One clamp at the front and one at the rear carry a transformer's core and coils, 4 kN together in a hard set-down; 800 are needed a year. Measured from the middle of the core's underside, the core is 447 wide, with 3 mm of insulation under it and on its faces; tie bolts in 13.5 mm sleeves pass 179.5 out and 44 up, the clamp's mounting feet have their bolts 312 out and their soles 16 up, and lifting plates are bolted M8 at 315 and 336 out, 42 up. The outer coils overhang the core and need a bed 70 up, from 229 to 284 out; earth bolts M8 sit 248 out, 45 up, the case wall is 356 out, and live leads 32 wide come down outside the clamp at the middle and 188 out, turning outward 77 up, with 8 of air needed.

Each clamp is a beam between two feet, with the core sitting in it. It is 5 mm mild steel, laser cut, folded and painted, 696 long; the feet are welded on.

The lower flange, 490 long, reaches 27 under the core, so the weight rests on steel and the tie bolts need only pull the clamps together. The web there is 64 high. Taking a clamp's 2 kN as one load in the middle of the 624 span, and leaving out the flange, gives 2,000 × 624 / 4 / (5 × 64² / 6) = 91 MPa, against a yield of 235.

Outside the flange the web's lower edge steps up to 16, level with the feet's soles, so the core hangs low between them.

Two ears, 56 long, fold inward at 70 to bed the outer coils. Between them the web stops at 56, which keeps it about 20 from the live leads. The holes are symmetrical, so one part serves front and rear.

CAD program (CadQuery, mm):

```python
"""Core clamp. Channel whose lower flange cradles the yoke and whose two ears carry the outer coil blocks.
Origin: the middle of the web's inner face, level with the core's underside; the flanges point to +y."""

import cadquery as cq

CLAMP_T = 5
CLEAR_M8 = 9
BUILD = 35
COIL_PITCH = 188
LOOP_PLAY = 1
LOOP_BAND_T = 0.5
YOKE_H = 2 * BUILD + LOOP_BAND_T  # the lower yoke: the inner loops stand on their bands
CORE_W = 2 * COIL_PITCH + 2 * BUILD + LOOP_PLAY
CORE_DROP = 16  # the core hangs this far below the clamp feet
VOID_R = 9  # the room between the corners of an inner and the outer loop, which leaves about 2 all round a sleeve
TIE_X, TIE_H, TIE_HOLE = CORE_W / 2 - BUILD - VOID_R, BUILD + VOID_R, 14
LINER_T = 3
LINER_LIFT = CLAMP_T - LINER_T  # liner and seat end where the clamp's bend begins
CLAMP_L, CLAMP_FLANGE, CRADLE_L = 696, 35, 490
HAUNCH_X = (254, 278)  # between these the web's lower edge rises to the clamp feet
CLAMP_WAIST_H, FLANGE_ROOT_R, CLAMP_R = 56, 3, 6  # beside the ears the web stays clear of the start leads
EAR_X = CORE_W / 2 + 5
EAR_L = 56
EAR_LINER_T = 0.5
EAR_H = YOKE_H - EAR_LINER_T
PLATE_BOLT_X = (315, 336)
PLATE_BOLT_H = 42
BOND_X, BOND_H = 248, 45  # earth bolts in the rear clamp's ends
SIDES = (-1, 1)


def flange(x, length, root, face):
    """A flange centred on x, bent out of the web from height root to an outer face at height face; the inner radius is the sheet's thickness."""
    way = 1 if face > root else -1
    bend = face - way * 2 * CLAMP_T
    inner = face - way * CLAMP_T
    tip = CLAMP_FLANGE - CLAMP_T
    return (
        cq.Workplane("YZ", origin=(x, 0, 0))
        .moveTo(-CLAMP_T, root)
        .lineTo(-CLAMP_T, bend)
        .tangentArcPoint((CLAMP_T, face), relative=False)
        .lineTo(tip, face)
        .lineTo(tip, inner)
        .lineTo(CLAMP_T, inner)
        .tangentArcPoint((0, bend), relative=False)
        .lineTo(0, root)
        .close()
        .extrude(length / 2, both=True)
    )


ear_root = EAR_H - 2 * CLAMP_T  # where the ears' bends begin

# the right half of the web, mirrored
clamp = (
    cq.Workplane("XZ")
    .moveTo(0, CLAMP_WAIST_H)
    .lineTo(EAR_X - FLANGE_ROOT_R, CLAMP_WAIST_H)
    .tangentArcPoint((FLANGE_ROOT_R, FLANGE_ROOT_R))
    .lineTo(EAR_X, ear_root)
    .lineTo(EAR_X + EAR_L, ear_root)
    .lineTo(EAR_X + EAR_L, CLAMP_WAIST_H + FLANGE_ROOT_R)
    .tangentArcPoint((FLANGE_ROOT_R, -FLANGE_ROOT_R))
    .lineTo(CLAMP_L / 2 - CLAMP_R, CLAMP_WAIST_H)
    .tangentArcPoint((CLAMP_R, -CLAMP_R))
    .lineTo(CLAMP_L / 2, CORE_DROP)
    .lineTo(HAUNCH_X[1], CORE_DROP)
    .lineTo(HAUNCH_X[0], CLAMP_T)
    .lineTo(CRADLE_L / 2 + FLANGE_ROOT_R, CLAMP_T)
    .tangentArcPoint((-FLANGE_ROOT_R, -FLANGE_ROOT_R))
    .lineTo(0, LINER_LIFT)
    .close()
    .extrude(CLAMP_T)
    .mirror("YZ", union=True)
)

clamp = clamp.union(flange(0, CRADLE_L, CLAMP_T, -LINER_T - CLAMP_T))
for side in SIDES:
    clamp = clamp.union(flange(side * (EAR_X + EAR_L / 2), EAR_L, CLAMP_WAIST_H, EAR_H))

for x, z, d in ((TIE_X, TIE_H, TIE_HOLE), (BOND_X, BOND_H, CLEAR_M8), *((x, PLATE_BOLT_H, CLEAR_M8) for x in PLATE_BOLT_X)):
    clamp = clamp.cut(cq.Workplane("XZ").pushPoints([(-x, z), (x, z)]).circle(d / 2).extrude(CLAMP_T))

result = clamp
```
